On a welding robot's turning column, the cables cross a flat tray before they rise into the arm. This cover protects them from spatter and knocks.

Datum: the column's axis and the tray's top; x outward, which is to the robot's right, y backward, z up.

- Tray: x 96 to 236, y −168 to 215, front outer corner cut off 58 × 24. M6 screws come up at (226, 100), (226, −125) and (106, 205).
- Cables enter the inner side at y 0, z 53, through a 52 mm hole. They leave upward through 48 × 92 at (134, −102).
- A steel stop, 50 wide and 47 high at x 140, looks out at the front.
- Rear sockets at z 40: M20 × 1.5 at x 200, M24 × 1.5 at x 140. M10 eyes at (214, 186) and (140, 180) take their leads' pull.
- M12 gland on the outer side, at y 12, z 65.
- The arm swings 190 above the tray, but 120 at its front edge.
- 400 a year.

Threads, bosses and a sloping roof in one shell point to a casting. A356 in sand, rim down on one core, suits 400 a year. The wall is 5 mm, but only about 3.6 mm on the roof's steep step behind its top, which is near the least that sand casting fills. The sides lean 1.1° to leave the mould.

The roof is 132 mm above the tray at its highest, well under the arm, and falls toward the front, where the arm comes lower. The cables' outlet is cut through that slope.

Five millimetres are too thin for the threads, so metal is added only where they need it. Three bosses inside the rim take the tray's screws. A pad about 11 mm thick backs both sockets. Under each eye a boss 19 mm deep gives an M10 thread 1.7 diameters or more. The M12 gland has no pad: its spot face leaves 4.3 mm of wall, not quite three threads, so a thin locknut must go on inside.

The front wall is notched 54 mm wide, 2 mm clear of the stop on each side, so a blow to the stop never reaches the cover.

The outer side has no slot and the roof no vent, as no need calls for either. A slot of 96 × 18 mm would be open right through the side beside the cables, and even an 8.5 mm vent right through the roof, so both would let spatter in. The cover is painted, with fitting faces masked.

The part in build123d (millimetres):

```python
"""Cable cover. Here outward is -x, and the tray's top lies at z = 202.53; y is as in the brief."""

import functools
import math
from typing import NamedTuple
from build123d import *

DRAFT = 1.5  # of the core's print; the walls lean 1.1
STOCK = 3  # on cast faces that are machined
CORE_PRINT = 20
LEAD_IN = 0.5  # chamfer of seats and pilots
PITCH = {3: 0.5, 4: 0.7, 5: 0.8, 6: 1, 8: 1.25, 10: 1.5, 12: 1.75}
DRILL_POINT = 140
WAYS = {"+X": Vector(1, 0, 0), "-X": Vector(-1, 0, 0), "+Y": Vector(0, 1, 0), "-Y": Vector(0, -1, 0), "+Z": Vector(0, 0, 1), "-Z": Vector(0, 0, -1)}


def plane(way, level):
    return {"X": Plane.YZ.offset(level), "Y": Plane.XZ.offset(-level), "Z": Plane.XY.offset(level)}[way[-1]]


def spot(way, level, at=(0, 0), turn=0):
    """The place on a face whose z looks out of it."""
    face = plane(way, level)
    return Plane(face.from_local_coords(at), face.x_dir, WAYS[way]).location * Rot(0, 0, turn)


def shape(*points):
    """A flat outline through (u, v) or (u, v, corner radius)."""
    area = sum(a[0] * b[1] - b[0] * a[1] for a, b in zip(points, points[1:] + points[:1]))
    face = Face(Wire.make_polygon([p[:2] for p in (points if area > 0 else points[::-1])]))
    for u, v, radius in (p for p in points if len(p) == 3 and p[2]):
        face = face.fillet_2d(radius, [face.vertices().sort_by_distance((u, v, 0))[0]])
    return face


def oblong(u0, u1, v0, v1, radius=0):
    return shape((u0, v0, radius), (u1, v0, radius), (u1, v1, radius), (u0, v1, radius))


def inset(outline, by):
    return Face(outline.outer_wire().offset_2d(-by))


def prism(outline, axis, start, end, draft=0, mode=Mode.ADD):
    """Extrudes an outline along an axis from one level to another; with draft it narrows toward the end."""
    way = WAYS[("+" if end > start else "-") + axis]
    first = plane(axis, start) * outline
    if draft:
        last = plane(axis, end) * inset(outline, abs(end - start) * math.tan(math.radians(draft)))
        add(Solid.make_loft([first.outer_wire(), last.outer_wire()], ruled=True), mode=mode)
    else:
        add(Solid.extrude(first, way * abs(end - start)), mode=mode)


def turned(profile, axis="Z", at=(0, 0), mode=Mode.ADD):
    """Revolves a section of (diameter, level) points, with a corner radius where there is a third number."""
    section = Plane.XZ * shape(*((d / 2, level, *radius) for d, level, *radius in profile))
    add(spot("+" + axis, 0, at) * Solid.revolve(section, 360, Axis.Z), mode=mode)


class Flat(NamedTuple):
    """A milled face or pocket floor: all that stands up to rise above it, inside the outline, is cut away."""

    way: str
    level: float
    outline: Face
    rise: float = STOCK + 1

    def solids(self):
        return [Solid.extrude(plane(self.way, self.level) * self.outline, WAYS[self.way] * self.rise)]


class Bore(NamedTuple):
    """A round seat from its mouth at level down to its shoulder."""

    way: str
    level: float
    d: float
    depth: float
    at: tuple = (0, 0)
    lead: float = LEAD_IN

    def solids(self):
        r = self.d / 2
        mouth = [(r + self.lead, 0), (r, -self.lead)] if self.lead else [(r, 0)]
        section = Plane.XZ * shape((0, 0), *mouth, (r, -self.depth), (0, -self.depth))
        return [spot(self.way, self.level, self.at) * Solid.revolve(section, 360, Axis.Z)]


class Holes(NamedTuple):
    """Drilled holes of diameter d; thread is (size, pitch, depth); sunk, a counterbore, and ream are (diameter, depth). With d = 0: spot faces."""

    way: str
    level: float
    points: list
    d: float
    depth: float
    thread: tuple = ()
    sunk: tuple = ()
    ream: tuple = ()

    def solids(self):
        r = self.d / 2
        wide, deep = (self.thread[0], self.thread[2]) if self.thread else self.sunk or self.ream or (0, 0)
        mouth = [(wide / 2, 0), (wide / 2, -deep), (r, -deep)] if wide else [(r, 0)]
        tip = self.depth + r / math.tan(math.radians(DRILL_POINT / 2))
        hole = Solid.revolve(Plane.XZ * shape((0, 0), *mouth, *([(r, -self.depth), (0, -tip)] if r else [])), 360, Axis.Z)
        return [spot(self.way, self.level, p) * hole for p in self.points]


def tapped(way, level, points, size, depth, pitch=None):
    pitch = pitch or PITCH[size]
    return Holes(way, level, points, round(size - pitch + 0.01, 1), depth + 2 * pitch, thread=(size, pitch, depth))


def machine(features):
    """Cuts the features out of the part that is being built."""
    for feature in features.values():
        add(feature.solids(), mode=Mode.SUBTRACT)


SLAB = 9.53
SLEEVE_BORE = 52
RIM_FACE = 187
BUFFER_AT = (-140, 228)
BLOCK_WIDE = 50
BLOCK_HIGH = 63
TRAY_SPACER = 6
TRAY_LOW = RIM_FACE + TRAY_SPACER
HOOD_LOW, HOOD_WALL = TRAY_LOW + SLAB, 5
HOOD_OUT, HOOD_IN, HOOD_FRONT, HOOD_BACK = -236, -96, -168, 215
HOOD_PLAN = shape((HOOD_OUT, HOOD_BACK, 12), (HOOD_OUT, HOOD_FRONT + 24, 12), (HOOD_OUT + 58, HOOD_FRONT, 30), (HOOD_IN, HOOD_FRONT, 12),
    (HOOD_IN, HOOD_BACK, 12))
HOOD_REAR_TOP, HOOD_TOP = 288, 335
HOOD_SIDE = [(HOOD_BACK + 20, HOOD_REAR_TOP), (75, HOOD_REAR_TOP, 15), (38, HOOD_TOP, 15), (-42, HOOD_TOP, 15), (HOOD_FRONT - 20, 245)]
HOOD_SCREWS = [(HOOD_OUT + 10, 100), (HOOD_OUT + 10, -125), (HOOD_IN - 10, HOOD_BACK - 10)]  # from below
EYE_BOLTS = [(-214, 186), (-140, 180)]  # one over each socket, for the strain relief of its lead; the robot is not lifted by these
HOOD_SOCKET_AT, HOOD_GLAND_AT = (-200, 243), (12, 268)
WELD_SOCKET_AT = (EYE_BOLTS[1][0], HOOD_SOCKET_AT[1])  # the welding current comes in here, under its eye
HARNESS_HOLE = SLEEVE_BORE
HARNESS_IN, HARNESS_OUT = (0, 256), (-134, -102)
HOOD_OUTLET = Pos(*HARNESS_OUT) * oblong(-24, 24, -46, 46, 20)


def hood(wall):
    with BuildPart() as body:
        prism(inset(HOOD_PLAN, wall) if wall else HOOD_PLAN, "Z", HOOD_LOW - STOCK, HOOD_TOP + 5, 1.1)
        roof = [(y, z - 1.15 * wall, *radius) for y, z, *radius in HOOD_SIDE]
        prism(shape(*roof, (roof[-1][0], 0), (roof[0][0], 0)), "X", HOOD_OUT - 5, HOOD_IN + 5, mode=Mode.INTERSECT)
        fillet([edge for edge in body.edges() if edge.bounding_box().min.Z > HOOD_LOW + 20 and (edge.bounding_box().size.X < 100 or not HOOD_FRONT + 10 < edge.center().Y < HOOD_BACK - 10)], 8 - wall)
    return body.part


def hood_pads(mode):
    """The bosses of the eye bolts, and the pad of the sockets."""
    for at in EYE_BOLTS:
        turned([(0, HOOD_REAR_TOP - 16), (22, HOOD_REAR_TOP - 16), (28, HOOD_REAR_TOP - 2), (27, HOOD_REAR_TOP + 3), (0, HOOD_REAR_TOP + 3)], at=at,
            mode=mode)
    x, z = HOOD_SOCKET_AT
    prism(oblong(x - 25, WELD_SOCKET_AT[0] + 22, HOOD_BACK - 13, HOOD_BACK + 2, 2), "Z", HOOD_LOW - STOCK, z + 24, 1.1, mode)


@functools.cache
def cable_cover_outside():
    with BuildPart() as cover:
        add(hood(0))
        hood_pads(Mode.ADD)
    return cover.part


@functools.cache
def cable_cover_core():
    parting = HOOD_LOW - STOCK
    with BuildPart() as core:
        add(hood(HOOD_WALL))
        for at in HOOD_SCREWS:  # bosses
            turned([(0, parting), (18, parting), (15, HOOD_LOW + 24), (0, HOOD_LOW + 28)], at=at, mode=Mode.SUBTRACT)
        hood_pads(Mode.SUBTRACT)
        prism(inset(HOOD_PLAN, HOOD_WALL), "Z", parting, parting - CORE_PRINT, DRAFT)
    return core.part


CABLE_COVER = {
    "rim": Flat("-Z", HOOD_LOW, oblong(HOOD_OUT - 4, HOOD_IN + 4, HOOD_FRONT - 4, HOOD_BACK + 4)),
    "tray screws": tapped("-Z", HOOD_LOW, HOOD_SCREWS, 6, 17),
    "eye bolts": tapped("+Z", HOOD_REAR_TOP + 3, EYE_BOLTS, 10, 23),
    "harness outlet": Flat("+Z", 260, HOOD_OUTLET, HOOD_TOP - 260),
    "harness inlet": Bore("+X", HOOD_IN, HARNESS_HOLE, 10, HARNESS_IN, lead=0),
    "gland face": Holes("-X", HOOD_OUT, [HOOD_GLAND_AT], 0, 0, sunk=(24, 2)),
    "gland thread": tapped("-X", HOOD_OUT + 2, [HOOD_GLAND_AT], 12, 8, 1.5),
    "buffer notch": Flat("-Y", HOOD_FRONT + 9, oblong(BUFFER_AT[0] - BLOCK_WIDE / 2 - 2, BUFFER_AT[0] + BLOCK_WIDE / 2 + 2, HOOD_LOW - 8,
        RIM_FACE + BLOCK_HIGH + 1.5, 3.5), 10),
    "socket face": Flat("+Y", HOOD_BACK - 1, oblong(HOOD_SOCKET_AT[0] - 32, WELD_SOCKET_AT[0] + 29, HOOD_SOCKET_AT[1] - 30,
        HOOD_SOCKET_AT[1] + 30, 7)),
    "socket thread": tapped("+Y", HOOD_BACK - 1, [HOOD_SOCKET_AT], 20, 15, 1.5),
    "welding socket thread": tapped("+Y", HOOD_BACK - 1, [WELD_SOCKET_AT], 24, 15, 1.5),
}

with BuildPart() as cover:
    add(cable_cover_outside())
    add(cable_cover_core(), mode=Mode.SUBTRACT)
    machine(CABLE_COVER)

result = cover.part
```
